- Filler for the left elbow of a small robot, so that no gap opens when the joint bends. It stays with the upper arm.
- Datum: elbow axis along x, outward; z up the arm; front at -y.
- Forearm socket: radius 21.6 mm from x = 5.5 to 27, tapering to 16.1 at x = 49.5. It turns 0 to 90°.
- Two stop fins on the forearm, 4 mm wide, run at x = 10.4 and 32.1 from radius 15.8 outward.
- Upper arm's hem: level with the axis behind; in front 7 mm above it up to x = 27, falling to 0 at x = 49.
- Servo: 20 mm wide case from x = 12.1 to 48.8, ending 10.1 mm below the axis. Its ear, x = 19.6 to 22.1, has two holes at y = ±5, z = -14.65. A 20 mm horn turns inboard of the case, and the lead leaves below at the outer end.
- Children's fingers touch it; no joint load. It should look dark.
- 5 a year.

The socket turns round this piece, so its outside is a body of revolution 0.6 mm smaller: 21 mm radius, tapering to 15.5 mm. The gap stays the same at every angle. Its top follows the hem, also 0.6 mm away.

Inside is a pocket for the servo with 0.25 mm play a side. The case's corner comes to about 14 mm from the axis, which leaves a little over 1 mm of wall beside it. That is enough for a cover that carries no joint load, and sintered PA12, dyed dark grey, can be made so thin with all its pockets in one piece.

Two grooves, 4.8 mm wide, let the forearm's fins pass with 0.4 mm a side and are too narrow for a finger. Two tapping screws through the servo's ear hold the knuckle, in 2.8 mm pilot holes. A channel behind the case leads the cable round its corner and up into the arm.

The model, in CadQuery:

```python
"""Left knuckle."""

import cadquery as cq

EAR_PILOT = 2.8
WASHER_D = 7
CORE_D = 1.3
SERVO_L, SERVO_W, SERVO_NOSE = 40.4, 20, 10.1  # the output lies SERVO_NOSE from the case's near end
SERVO_UP = 10
SERVO_MID = SERVO_NOSE - SERVO_L / 2
EAR_SPAN = 54.5
EAR_T = 2.5
HORN_D = 20
HORN_TOP = 16.6
SERVO_PLAY = 0.25
MOUNT_T = 8
ARM_HEM = [(-10, 7), (27, 7), (49, 0), (70, 0)]  # in front, above the elbow's axis; behind, it is level with the axis
INNER_EAR = (0.5, 5.5)
OUTER_EAR = (49.5, 56.5)
SOCKET, ELBOW_GAP, KNUCKLE_WALL = [(INNER_EAR[1], 21.6), (ARM_HEM[1][0], 21.6), (OUTER_EAR[0], 16.1)], 0.6, 1.2  # x and radius
KNUCKLE_WAY_X = (35.8, 47.6)
FINS = [(10.4, 21), (32.1, 19.7)]
FIN_W = 4
FIN_R = 15.8
FIN_PLAY = 0.4
ARM_SPLIT = INNER_EAR[1] + HORN_TOP


def block(xs, ys, zs):
    size = [b - a for a, b in (xs, ys, zs)]
    return cq.Workplane("XY").box(*size, centered=False).translate((xs[0], ys[0], zs[0]))


def elbow_opening():
    """The room below both hems, about the elbow's axis."""
    front = (
        cq.Workplane("XZ")
        .polyline([*ARM_HEM, (ARM_HEM[-1][0], -60), (ARM_HEM[0][0], -60)])
        .close()
        .extrude(40)
    )
    return front.union(block((ARM_HEM[0][0], ARM_HEM[-1][0]), (0, 40), (-60, 0)))


def socket_room(gap=0):
    """The room in the forearm's socket, or what lies a gap inside it."""
    (x0, r0), (x1, r1), (x2, r2) = SOCKET
    return (
        cq.Workplane("XZ")
        .polyline([(x0 + gap, 0), (x0 + gap, gap - r0), (x1, gap - r1), (x2 - gap, gap - r2), (x2 - gap, 0)])
        .close()
        .revolve(360, (0, 0, 0), (1, 0, 0))
    )


def pocket(x0, x1, half, floor, radius):
    return (
        cq.Workplane("YZ", origin=(x0, 0, 0))
        .center(0, (floor + SERVO_L) / 2)
        .rect(2 * half, SERVO_L - floor)
        .extrude(x1 - x0)
        .edges("|X")
        .fillet(radius)
    )


def make_left_knuckle():
    half = SERVO_W / 2 + SERVO_PLAY
    ear_x, screw_y, screw_z = ARM_SPLIT - EAR_T, 10 / 2, -SERVO_MID - 49.5 / 2

    knuckle = (
        socket_room(ELBOW_GAP)
        .intersect(elbow_opening().translate((0, 0, -ELBOW_GAP)))
        .cut(pocket(0, OUTER_EAR[0], half, -SERVO_NOSE - SERVO_PLAY, 1))
        .cut(pocket(ear_x - 0.5, ARM_SPLIT, half, -SERVO_MID - EAR_SPAN / 2 - SERVO_PLAY, 1.6))
        .cut(pocket(0, ear_x, screw_y + WASHER_D / 2, screw_z - WASHER_D / 2, WASHER_D / 2))  # screws and driver pass here
        .cut(cq.Workplane("YZ").circle(HORN_D / 2 + ELBOW_GAP).extrude(ARM_SPLIT - SERVO_UP))
    )

    # the lead runs round the servo's corner and up its back
    way = socket_room(ELBOW_GAP + KNUCKLE_WALL).intersect(
        block(KNUCKLE_WAY_X, (-2 * CORE_D, SERVO_W), (-SERVO_W, 0))
    )
    knuckle = knuckle.cut(way)

    for x, r in FINS:
        r0, r1 = FIN_R - FIN_PLAY, 2 * r + FIN_PLAY
        fin = (
            cq.Workplane("YZ", origin=(x - FIN_W / 2 - FIN_PLAY, 0, 0))
            .circle(r1)
            .circle(r0)
            .extrude(FIN_W + 2 * FIN_PLAY)
        )
        knuckle = knuckle.cut(fin)

    pilots = (
        cq.Workplane("YZ", origin=(ARM_SPLIT, 0, 0))
        .pushPoints([(-screw_y, screw_z), (screw_y, screw_z)])
        .circle(EAR_PILOT / 2)
        .extrude(MOUNT_T + 1)
    )
    return knuckle.cut(pilots)


result = make_left_knuckle()
```
